A plain motor shaft, 14 mm in diameter, must drive a gearbox's sun gear without play and still pull out for service, so a part is needed between them, 3,000 a year, for 7.5 Nm at peak and 6,000 rpm. From its front face rearward, the sun's 12.03 mm shank fills the first 8 mm and the motor shaft's tip stops at 9 mm; a ball bearing of 25 mm bore and 12 mm width sits from 4.5 to 16.5 mm behind a fixed shoulder of 42 mm bore, and a clamp ring of 17 mm bore and 12 mm width works from 17 to 29 mm, under a fixed access hole. A planet carrier with a 19 mm bore turns round the first 2 mm, and the motor's mounting plate begins at 32 mm.

Run-out at 6,000 rpm matters most, so the 12 mm bore for the sun, the 14 mm bore for the motor and the bearing seat are all turned in one chucking. The material is quenched and tempered 42CrMo4 bar.

Under the clamp ring the hub is 16.98 mm outside, which leaves a wall of only 1.5 mm. A 1.5 mm slit cuts both sides of it from 17.5 mm to the rear end, so the two halves close on the motor shaft. The slit starts behind the bearing seat, which stays a full ring.

A 30 mm shoulder, 1.5 mm thick, locates the bearing and turns freely inside the fixed 42 mm bore. The front nose is 18 mm and clears the planet carrier by 0.5 mm all round. A circlip groove at 29 mm keeps the slack clamp ring under its access hole while the motor is out.

The part in FreeCAD (millimetres):

```python
"""Input shaft."""

import math
import FreeCAD as App
import Part
from FreeCAD import Vector

LEAD = 0.5  # lead-in chamfer
EDGE = 0.3  # broken edge
SEAT = 0.01  # k5 bearing seat, over the nominal size
GEAR_BEARING = (25, 47, 12)  # 6005: bore, outside, width
MOTOR_CLIP = (16.2, 21.5, 1)  # DIN 471 17
CLIP_PLAY = 0.1
SUN_SHANK_D = 12
SUN_SHANK_L = 8
FLANGE_L = 22
RING_L = 52
ADAPTER_RECESS = 3
ADAPTER_WALL = 1.5
CLAMP_L = 12
CLAMP_BORE = 17
SLIT = 1.5
INPUT_NOSE_D, ABUT_D = 18, 30
MOTOR_SHAFT_D = 14
X_ADAPTER = FLANGE_L + RING_L
X_INPUT_BEARING = X_ADAPTER + ADAPTER_RECESS + ADAPTER_WALL
X_CLAMP = X_INPUT_BEARING + GEAR_BEARING[2] + LEAD


def chamfered(outline):
    """A turned outline as plain (diameter, z) points, with its chamfers worked in."""
    points = []
    for k, (d, z, *size) in enumerate(outline):
        if not size:
            points.append((d, z))
            continue
        for other in (outline[k - 1], outline[(k + 1) % len(outline)]):
            share = size[0] / math.hypot((other[0] - d) / 2, other[1] - z)
            points.append((d + (other[0] - d) * share, z + (other[1] - z) * share))
    return points


def half_section(outline):
    points = [Vector(d / 2, 0, z) for d, z in chamfered(outline)]
    return Part.Face(Part.makePolygon(points + points[:1]))


def band(d0, d1, z, width):
    """The section of a ring or a groove."""
    return half_section([(d0, z), (d1, z), (d1, z + width), (d0, z + width)])


INPUT_SEAT, INPUT_NECK = X_INPUT_BEARING - X_ADAPTER, X_CLAMP - X_ADAPTER
INPUT_END = INPUT_NECK + CLAMP_L + 2.5
INPUT_SHAFT = [
    (SUN_SHANK_D, 0, LEAD), (INPUT_NOSE_D, 0, EDGE), (INPUT_NOSE_D, ADAPTER_RECESS), (ABUT_D, ADAPTER_RECESS, EDGE), (ABUT_D, INPUT_SEAT, EDGE),
    (GEAR_BEARING[0] + SEAT, INPUT_SEAT), (GEAR_BEARING[0] + SEAT, INPUT_NECK, LEAD), (CLAMP_BORE - 0.02, INPUT_NECK), (CLAMP_BORE - 0.02, INPUT_END, EDGE),
    (MOTOR_SHAFT_D, INPUT_END, LEAD), (MOTOR_SHAFT_D, SUN_SHANK_L), (SUN_SHANK_D, SUN_SHANK_L)]
CLAMP_GROOVE = (MOTOR_CLIP[0], CLAMP_BORE + 1, INPUT_NECK + CLAMP_L, MOTOR_CLIP[2] + CLIP_PLAY)  # its circlip keeps the slack clamp under the access hole

shaft = half_section(INPUT_SHAFT).revolve(Vector(0, 0, 0), Vector(0, 0, 1), 360)
groove = band(*CLAMP_GROOVE).revolve(Vector(0, 0, 0), Vector(0, 0, 1), 360)
slit = Part.makeBox(ABUT_D, SLIT, INPUT_END - INPUT_NECK, Vector(-ABUT_D / 2, -SLIT / 2, INPUT_NECK + LEAD))

result = shaft.cut(groove).cut(slit)
Part.show(result)
```
